In a forging manipulator the peel hangs on springs and may drop when the press strikes. At each side an upright links the spring shelf to the beam above it, and also guides a rod that rises and falls with the peel.

Heights are from the top of the shelf.
- The shelf is joined at 0; the beam meets the inner face from 695 to 780.
- Rod: 50 mm diameter, upright. At rest its top is at 780; it moves 15 mm up and 85 mm down.
- It runs in two bushes, 56 mm outside diameter and 60 mm long, which must be greased by hand in place.
- The rod must never leave a bush.
- Pull along the upright: up to 205 kN.
- Heat, scale and blows.
- 12 a year.

One plate can be both tie and guide if the rod runs inside it. I flame-cut it from 70 mm S355, 200 mm wide and 780 mm high, with a bore of 56 mm from each end into a window of 90 × 540 mm.

The window starts 80 mm up and ends at 620. The bushes sit against its ends, from 20 to 80 and from 620 to 680 mm, where a grease gun reaches them. The upper one can't go much higher: the rod's top falls to 695 mm, only 15 mm above it.

The two legs beside the window are the weakest section in pull, 2 × 55 × 70 = 7,700 mm², or 27 MPa at 205 kN. Since the beam holds one face, bending can add 205,000 × 35 / 89,800 = 80 MPa. Beside the bores only 7 mm of wall is left in the thickness, so the seats are honed in line after welding, when distortion is over.

The model, in build123d:

```python
"""Guide frame. Y is the height above the floor: the top of the shelf, from which the brief measures, is at 1640."""

from functools import cache
from build123d import *

HANGER_TOP = 2420
GUIDE_T = 70
GUIDE_W = 200
GUIDE_WINDOW = (1720, 2260)
GUIDE_BUSH = 56
SHELF_Z = 1575
SHELF_T = 65


def outline(*corners):
    """A face through corners (x, y), or (x, y, radius) where they are rounded."""
    with BuildSketch() as sketch:
        Polygon(*[corner[:2] for corner in corners], align=None)
        for corner in corners:
            if len(corner) > 2:
                fillet(sketch.vertices().sort_by_distance((*corner[:2], 0))[0], corner[2])
    return sketch.sketch


def span(x0, x1, y0, y1, radius=0):
    rounding = (radius,) if radius else ()
    return outline(*[(x, y, *rounding) for x, y in ((x0, y0), (x1, y0), (x1, y1), (x0, y1))])


def both_ways(*corners):
    """A face that is symmetric about Y, from the corners of its right half."""
    return outline(*corners, *[(-c[0], *c[1:]) for c in reversed(corners) if c[0]])


def plate(face, thickness, mode=Mode.ADD):
    """Extrudes a face to both sides of its plane."""
    extrude(face, thickness / 2, both=True, mode=mode)


def facing(point, way, x_way=None):
    """A place whose Z points that way."""
    return Location(Plane(origin=point, z_dir=way, x_dir=x_way))


def bored(diameter, depth, places):
    """Flat-ended holes that go in against the Z of their places."""
    with Locations(*places):
        Cylinder(diameter / 2, depth, align=(Align.CENTER, Align.CENTER, Align.MAX), mode=Mode.SUBTRACT)


@cache
def make_guide_frame():
    low = SHELF_Z + SHELF_T
    with BuildPart() as frame:
        plate(both_ways((GUIDE_W / 2, low), (GUIDE_W / 2, HANGER_TOP, 25)), GUIDE_T)
        plate(span(-45, 45, *GUIDE_WINDOW, 15), GUIDE_T, Mode.SUBTRACT)
        bored(GUIDE_BUSH, GUIDE_WINDOW[0] - low, [facing((0, low, 0), (0, -1, 0))])
        bored(GUIDE_BUSH, HANGER_TOP - GUIDE_WINDOW[1], [facing((0, HANGER_TOP, 0), (0, 1, 0))])
    return frame.part


result = make_guide_frame()
```
